Inside a mortar mixing drum, two blades lift the mix and let it fall; 600 a year. The drum turns at 29 rpm, usually leaning 50 degrees. Each blade is held by two M8 screws through the wall. The lower hole is at 296 mm radius, where the wall leans outward by 29 degrees from the drum's axis. The upper one is 362 mm further along the axis, at 275 mm radius, where the wall leans inward by 38 degrees. Between them the wall bulges to 340 mm. Reckon with 300 N of mortar on a blade, about 100 mm to one side of the screws. Sand wears the blades, so they must come out through the 376 mm mouth.

Because blades wear and must be replaced, I keep each to one piece of sheet with no welds: 4 mm S355, laser cut and folded. Feet at both ends are bent to the two wall angles, each with a 9 mm hole. Between them a straight web, 313 mm long, bridges the bulge about 40 mm off the wall.

The web widens from 36 mm at the feet to 140 mm, and has two slots of 130 x 26 mm. From one side a wing turns inward by 63 degrees and stands 90 mm into the mix. It is 173 mm long at its root and tapers toward the tip.

The narrow necks decide the steel. Each takes 150 N at 44 mm from its screw, so 69 MPa of bending, and half of the 30 Nm twist, about 85 MPa of shear. Together that is some 165 MPa, too near mild steel's limit for a part that wears thinner.

The model, in FreeCAD:

```python
"""Blade."""

import FreeCAD as App
import Part
from FreeCAD import Vector
from math import atan2, cos, tan

X = Vector(1, 0, 0)
Y = Vector(0, 1, 0)
Z = Vector(0, 0, 1)
CLEAR = {4: 4.5, 6: 6.6, 8: 9, 10: 11, 12: 13.5, 20: 22}  # clearance holes
COLLAR_D = 50
WAIST_Z = 40
BOTTOM_Z = -250
NECK_Z = 302
BOWL = [(COLLAR_D / 2 + 0.2, BOTTOM_Z, 0), (245, BOTTOM_Z, 60), (340, -80, 150), (340, WAIST_Z, 0)]  # inside: r, z, corner radius
CONE = [(188, NECK_Z, 0), (198, NECK_Z, 6), (BOWL[-1][0], 120, 120), (BOWL[-1][0], WAIST_Z, 0)]
KNUCKLE = Vector(BOWL[1][0], 0, BOTTOM_Z)
BOWL_WAY = (Vector(BOWL[2][0], 0, BOWL[2][1]) - KNUCKLE).normalize()
BOWL_BOLT = KNUCKLE + BOWL_WAY * 104
BLADE_T = 4
BLADE_FOOT = 18
BLADE_LIFT = 0.55  # the flat feet bridge the wall's hollow
BLADE_BEND = 6  # inside radius


def slab(wire, normal, reach):
    """Solid of a flat outline, reaching equally far to both sides of it."""
    return Part.Face(wire).translated(normal * -reach).extrude(normal * (2 * reach))


def polygon(origin, x, y, corners):
    """Closed outline in the plane of x and y."""
    points = [origin + x * u + y * v for u, v in corners]
    return Part.makePolygon(points + points[:1])


def folded(origin, x, y, t, radius, corners, reach):
    """Sheet bent along the plane's normal, reaching equally far to both sides of the plane.
    The corners are those of its middle line."""
    normal = x.cross(y)
    points = [origin + x * u + y * v for u, v in corners]
    ways = [(b - a).normalize() for a, b in zip(points, points[1:])]
    stations = [(points[0], ways[0])]
    for point, before, after in zip(points[1:], ways, ways[1:]):
        angle = before.getAngle(after)
        back = (radius + t / 2) * tan(angle / 2)
        inset = (radius + t / 2) * (1 / cos(angle / 2) - 1)
        stations += [
            (point - before * back, before),
            (point + (after - before).normalize() * inset, (before + after).normalize()),
            (point + after * back, after),
        ]
    stations.append((points[-1], ways[-1]))

    left = [p + normal.cross(w) * (t / 2) for p, w in stations]
    right = [p - normal.cross(w) * (t / 2) for p, w in stations]
    edges = []
    for side, across in ((left, right[-1]), (right[::-1], left[0])):
        edges.append(Part.makeLine(side[0], side[1]))
        for start, mid, end, following in zip(side[1::3], side[2::3], side[3::3], side[4::3]):
            edges.append(Part.Arc(start, mid, end).toShape())
            edges.append(Part.makeLine(end, following))
        edges.append(Part.makeLine(side[-1], across))
    return slab(Part.Wire(edges), normal, reach)


CONE_WAY = (Vector(CONE[1][0], 0, CONE[1][1]) - Vector(CONE[2][0], 0, CONE[2][1])).normalize()
CONE_OUT, BOWL_OUT = Y.cross(CONE_WAY), Y.cross(BOWL_WAY)
CONE_BOLT = Vector(CONE[2][0], 0, CONE[2][1]) + CONE_WAY * 105  # on the inside of the shell

low, high = (bolt - out * (BLADE_T / 2 + BLADE_LIFT) for bolt, out in ((BOWL_BOLT, BOWL_OUT), (CONE_BOLT, CONE_OUT)))
toe, heel, top, tip = low - BOWL_WAY * 18, low + BOWL_WAY * 28, high - CONE_WAY * 28, high + CONE_WAY * 18
way = (top - heel).normalize()
middle, half = (heel + top) * 0.5, (top - heel).Length / 2
reach = half - 70
inward = way.cross(Y)

# strip with the two feet
blade = folded(Vector(0, 0, 0), X, Z, BLADE_T, BLADE_BEND, [(p.x, p.z) for p in (toe, heel, top, tip)], BLADE_FOOT)

# flat of the blade, up to the bend of the wing
wing = [(0, 0), (80, 0), (125, 90)]  # lifts the mix
rise = Vector(wing[2][0] - wing[1][0], wing[2][1] - wing[1][1], 0)
back = (BLADE_BEND + BLADE_T / 2) * tan(atan2(rise.y, rise.x) / 2)
fold = wing[1][0] - back
outline = polygon(middle, way, Y, [
    (20 - half, -BLADE_FOOT), (-reach, -70), (reach, -70), (half - 20, -BLADE_FOOT),
    (half - 20, BLADE_FOOT), (reach, 70), (reach, fold),
    (-reach, fold), (-reach, 70), (20 - half, BLADE_FOOT),
])
blade = blade.fuse(slab(outline, inward, BLADE_T / 2))

# wing, 30 narrower at each end of its free edge
length = rise.Length
lean = (Y * rise.x + inward * rise.y).normalize()
outline = polygon(middle + Y * wing[1][0], lean, way, [
    (-length, -reach - 30), (2 * length, 60 - reach),
    (2 * length, reach - 60), (-length, reach + 30),
])
taper = slab(outline, lean.cross(way), 100)
neck = reach - 30 * back / length
blade = blade.fuse(folded(middle, Y, inward, BLADE_T, BLADE_BEND, wing, neck).common(taper))
blade = blade.removeSplitter()

# slots, 130 x 26
for offset in (-35, 35):
    start = middle + Y * offset - way * 52
    end = middle + Y * offset + way * 52
    slot = Part.Wire([
        Part.makeLine(start - Y * 13, end - Y * 13),
        Part.Arc(end - Y * 13, end + way * 13, end + Y * 13).toShape(),
        Part.makeLine(end + Y * 13, start + Y * 13),
        Part.Arc(start + Y * 13, start - way * 13, start - Y * 13).toShape(),
    ])
    blade = blade.cut(slab(slot, inward, BLADE_T))

for bolt, out in ((BOWL_BOLT, BOWL_OUT), (CONE_BOLT, CONE_OUT)):
    blade = blade.cut(Part.makeCylinder(CLEAR[8] / 2, 12, bolt - out * 6, out))

result = blade
Part.show(result)
```
